Mains terminals for two heaters sit in a small metal box that moves with a hot press head. The lid closes the box and keeps fingers off live parts.

Datum: centre of the box's open face.

- The face is 56 mm wide and 24 mm high, with 1.5 mm corner radii.
- Its pocket is 35 × 20 mm. An earth screw sits in a 10 mm recess at 21.5 mm to one side, and must be covered too.
- M3 threads at (±23.5, ±8.5).
- A disc hangs over the lid, 8 mm above the box's top edge.
- The lid must be earthed through its fixing.
- About 115 °C, with a short stroke every few seconds.
- A technician removes it with a hand tool to change a heater.
- Quantity: 30 a year.

Nothing loads this lid except a finger, so a flat sheet will do. I take 1.5 mm 5052 aluminium: it stands 115 °C, adds little to the moving head, and can be cut by laser in one step with no folds.

The outline follows the box's face, 56 × 24 mm with 1.5 mm corners. It therefore covers both pocket and earth recess and stays 8 mm below the disc overhead. Four 3.4 mm holes leave 1.8 mm of metal to the long edges, which is enough for a cover held at all four corners.

The sheet is anodised, and that layer insulates. The seats under the screw heads are masked, so that the screws connect the lid to the earthed box.

The model, in CadQuery:

```python
"""Terminal lid. The centre of the box's open face is at (70, 0, 12); width runs along Y, height along Z, and +X points out of the box."""

import cadquery as cq

CLEAR = {3: 3.4, 4: 4.5, 5: 5.5, 6: 6.6, 8: 9}


def corners(a, b):
    return [(-a, -b), (a, -b), (a, b), (-a, b)]


BLOCK_H = 21
HEAD_AIR = 3  # air gap above the heater block; the box is as high as block and gap together
CASE_X, CASE_W, CASE_H, CASE_R, CASE_LID_T = (38, 70), 56, BLOCK_H + HEAD_AIR, 1.5, 1.52

result = (
    cq.Workplane("YZ", origin=(CASE_X[1], 0, CASE_H / 2))
    .rect(CASE_W, CASE_H)
    .extrude(CASE_LID_T)
    .edges("|X")
    .fillet(CASE_R)
    .cut(
        cq.Workplane("YZ", origin=(CASE_X[1], 0, CASE_H / 2))
        .pushPoints(corners(23.5, 8.5))
        .circle(CLEAR[3] / 2)
        .extrude(CASE_LID_T)
    )
)
```
